A small signal receptacle is screwed on top of a motor's encoder housing, and its joint has to survive hosing and 1 m of water. You design the seal under its flange.

Everything is measured from the receptacle's axis. Its flange is 22.6 square and flat. Its body, 11.6 across, goes down through a 12 mm hole in the housing. Four M2.5 screws stand on a 17 mm square and end in blind threads. The housing's flat platform reaches 14.5 to the rear and about 14 to both sides, but only 13.2 to the front. The receptacle's height is set for a clamped seal 0.8 thick.

The metal reaches about 100 °C at full load; some oil mist is possible. 20,000 a year.

A flat gasket fits, because both faces are flat and the screws ring the hole closely. It is cut from 1 mm NBR on a steel-rule die and clamped to 0.8 mm, a squeeze of 20%. NBR stands oil; 100 °C is near its limit, so ageing has to be tested.

The outline is 26 mm square with 3 mm corners. That leaves 1.7 mm of rubber beyond the flange on every side, so a gasket laid slightly askew still carries the whole flange, and it stays 0.2 mm inside the platform's front edge.

The middle hole is 12 mm, level with the housing's. From there to the flange's edge the sealing land is 5.3 mm wide, and 4.5 mm toward a screw hole. The screw holes are 3 mm, so the M2.5 threads pass without dragging the rubber. The threads are blind, so water at a screw goes no further.

The model, in CadQuery:

```python
"""Receptacle gasket."""

import cadquery as cq

GASKET_T = 1
SIGNAL_SCREW_PITCH = 17
SIGNAL_HOLE = 12
SIGNAL_GASKET = 26
SIGNAL_GASKET_CORNER = 3
SIGNAL_GASKET_HOLE = 3

result = (
    cq.Workplane("XY")
    .box(SIGNAL_GASKET, SIGNAL_GASKET, GASKET_T, centered=(True, True, False))
    .edges("|Z")
    .fillet(SIGNAL_GASKET_CORNER)
    .faces(">Z")
    .workplane(origin=(0, 0, GASKET_T))
    .hole(SIGNAL_HOLE)
    .faces(">Z")
    .workplane(origin=(0, 0, GASKET_T))
    .rarray(SIGNAL_SCREW_PITCH, SIGNAL_SCREW_PITCH, 2, 2)
    .hole(SIGNAL_GASKET_HOLE)
)
```
